- The fixed outer tube of a small aircraft's sprung main leg; the wheel's slider moves inside it. Two for each aircraft, four a year.
- Datum: z up the leg's axis, y aft and x across the aircraft, in mm.
- Top: a socket with a 16 mm bore takes it from z = −100 up to a shoulder at −75. A 2 mm key pin at z = −96 stands 0.9 mm into the bore and fixes the tube's angle.
- Bottom: a collar with a 16 mm bore covers z = −160 to −150.
- Inside: a slider of 11.9 diameter, and above it a spring of 11.5.
- A 3 x 16 cross pin in the slider travels from z = −140 to −105. It must end the stroke both ways and keep the wheel straight.
- Load: 145 N aft at the tyre's contact, which lies at z = −302 with the leg fully in.
- Grit and dust from the runway.

The tube guides the slider, stops it and carries its bending into the socket. I turn it from 6061-T6 bar and ream the bore to 12, which leaves 0.1 mm of play for the slider and room for the spring.

It is 85 long, from −160 to the shoulder at −75. The outside is 16.04, a firm press in both the socket and the collar, with chamfers to start it. It takes some 4 kN to seat the tube in the socket. The press closes the bore by about 0.02 at both ends, so the slider keeps 0.08 of play there.

Two opposite slots, 3.2 x 38, guide the cross pin. Their ends give exactly 35 mm of travel. They lie in the tube's sides, near the neutral axis for an aft load. At the top of the slots the tube sees at most 145 × (302 − 103.5) = 28.8 N m, and 28,800 / 277 mm³ = 104 MPa, well under the 275 MPa or so at which 6061-T6 yields.

A keyway 2.05 wide and 1 deep, open at the top, slides over the key pin. It is in line with one slot, so both are cut in the same setting and the wheel points straight.

As drawn, the tube doesn't keep out the runway's grit: both slots lie open over their whole 38 mm between socket and collar, and grit that gets in can score the slider or jam it. The tube's own shape can't cure this, as the 16 mm cross pin reaches through its whole wall on both sides. Before the leg is made, it must get a further piece, which I ask of the leg's designer: a thin rubber sleeve of 19 bore, 70 long, from z = −160 to −90. It goes on from below, after the cross pin and ahead of the fork, and stretches over the collar and the socket, which are both 20 outside, so it stands clear of the cross pin.

Two changes, which I ask of the socket's designer, must come before the sleeve. The key pin's outer end, which stands 1.1 proud of the socket, must be filed flush. The sleeve also shuts the only way out for the air that the slider displaces, 111 mm² × 35 = 3.9 cm³ in a full stroke, so the socket must get a 3 mm vent through the middle of its closed top, inside the wing. The model below is still of the tube alone, and the leg doesn't yet have the sleeve, the filed key pin or the vent. Until it has all three, the need to withstand grit isn't met.

CAD program (build123d, mm):

```python
"""Strut tube."""

import math
from build123d import *

LOW = Align.MIN
MID = Align.CENTER
CUT = Mode.SUBTRACT
TUBE_D = 16
TUBE_BORE = 12
TUBE_ZS = (-75, -160)
PRESS = 0.04
STRUT_PIN_Z = -137
STROKE = (-3, 32)
STRUT_SLOT = 3.2
KEY_PIN = (2, 4)
KEY_Z = -96
KEYWAY = (2.05, 1)


def turned(*outline):
    """A round piece about z from its (radius, z) corners."""
    with BuildPart() as p:
        with BuildSketch(Plane.XZ):
            Polygon(*outline, align=None)
        revolve(axis=Axis.Z)
    return p.part


def chamfered(*corners):
    """An outline from (radius, z, chamfer) corners."""
    out = []
    for k, (r, z, *size) in enumerate(corners):
        here = Vector(r, z)
        cuts = [here + (Vector(*corners[j][:2]) - here).normalized() * size[0] for j in (k - 1, k + 1)] if size else [here]
        out += [(c.X, c.Y) for c in cuts]
    return out


TUBE_OUTLINE = chamfered((0, TUBE_ZS[1]), ((TUBE_D + PRESS) / 2, TUBE_ZS[1], 0.4), ((TUBE_D + PRESS) / 2, TUBE_ZS[0], 0.5), (0, TUBE_ZS[0]))


def bore(d, z0, z1, lead_in=0):
    """Cuts a bore from its mouth at z0 to z1 out of the piece in hand."""
    way = math.copysign(1, z1 - z0)
    mouth = [(d / 2 + lead_in, z0), (d / 2, z0 + way * lead_in)] if lead_in else [(d / 2, z0)]
    add(turned((0, z0), *mouth, (d / 2, z1), (0, z1)), mode=CUT)


STRUT_SLOT_Z, STRUT_SLOT_L, KEYWAY_END = STRUT_PIN_Z + sum(STROKE) / 2, STROKE[1] - STROKE[0] + 3, KEY_Z - KEY_PIN[0]

with BuildPart() as p:
    add(turned(*TUBE_OUTLINE))
    bore(TUBE_BORE, TUBE_ZS[1], TUBE_ZS[0], 0.4)
    with BuildSketch(Plane.YZ):  # the slots that stop the stroke and keep the wheel straight
        with Locations((0, STRUT_SLOT_Z)):
            SlotOverall(STRUT_SLOT_L, STRUT_SLOT, rotation=90)
    extrude(amount=TUBE_D, both=True, mode=CUT)
    with BuildSketch(Plane.YZ.offset(KEYWAY[1] - TUBE_D / 2)):  # the keyway, in line with the slots
        with Locations((0, KEYWAY_END)):
            SlotOverall(TUBE_ZS[0] - KEYWAY_END + 3, KEYWAY[0], rotation=90, align=(LOW, MID))
    extrude(amount=-2 * KEYWAY[1], mode=CUT)

result = p.part
```
